- Passes the push of a toy's sliding nose to a small switch, and gives way when the nose is struck.
- Sits in a pocket in the nose's back: 5.7 mm wide, 2.2 high, 1.3 deep, corners R0.9. It must stay in by itself.
- Only an upright web 1.1 mm wide, in the middle of the pocket's floor, backs it; the floor is open on both sides of the web, where two holes hollow the nose.
- Datum: centre of the pocket's mouth.
- Switch button: 1.7 wide, 0.8 high, its face 0.55 behind the datum and its centre 0.68 below.
- The switch clicks at 3 N after 0.2 mm of its own travel, and goes no further.
- The nose moves 0.7 mm to a hard stop. The click must come before that, and the switch must be spared the blow.
- Indoor use; 200,000 a year.

The nose moves 0.7 mm but the button only 0.2 mm, so this piece has to absorb 0.5 mm without overloading the switch. Silicone of 80 Shore A in this shape gives about 12 N/mm. The click then comes at 0.2 + 3 / 12 = 0.45 mm, so that even 0.2 mm of scatter leaves it before the stop. At the hard stop the switch feels 0.5 x 12 = 6 N.

The body fills the pocket's 1.3 mm depth and is 0.08 mm oversize both ways, so it grips without glue. A nib 2.4 x 0.9 mm stands 0.55 mm out and just touches the button. It sits low on the body, because the button lies below the pocket's centre.

It is pressed from a slug of silicone in a mould parted at the flat back, and the nib has draft to leave it.

The part in CadQuery (millimetres):

```python
"""Nose bumper. Silicone of 80 Shore A, about 12 N/mm. It lies on its back, nib up; the nib presses the switch.
The origin is the centre of the flat back, on the pocket's floor, 1.3 mm ahead of the brief's datum; z runs toward the switch, and -x is down in the toy."""

import cadquery as cq

DRAFT = 1
PLAY = 0.1
NOSE_WALL_X = 33.1
NOSE_FLANGE_T = 1.2
BUMPER_WIDTH, BUMPER_H, BUMPER_R, BUMPER_T = 5.7, 2.2, 0.9, 1.3
NIB_WIDTH, NIB_H = 2.4, 0.9
PRESS = 0.04
SWITCH_X = 29.15
SWITCH_BODY = (2.9, 3.5, 1.35)
BUTTON_OUT = 0.65
NOSE_FLANGE_X = NOSE_WALL_X - PLAY
NOSE_BACK_X = NOSE_FLANGE_X - NOSE_FLANGE_T
BUTTON_X = SWITCH_X + SWITCH_BODY[0] / 2 + BUTTON_OUT

bumper = (
    cq.Workplane("XY")
    .box(BUMPER_H + 2 * PRESS, BUMPER_WIDTH + 2 * PRESS, BUMPER_T, centered=(True, True, False))
    .edges("|Z")
    .fillet(BUMPER_R + PRESS)
)
nib = (
    cq.Workplane("XY", origin=(-(BUMPER_H - NIB_H) / 2 + PLAY / 2, 0, BUMPER_T))
    .placeSketch(cq.Sketch().rect(NIB_H, NIB_WIDTH).vertices().fillet(0.3))
    .extrude(NOSE_BACK_X - BUTTON_X, taper=DRAFT)
)

result = bumper.union(nib)
```
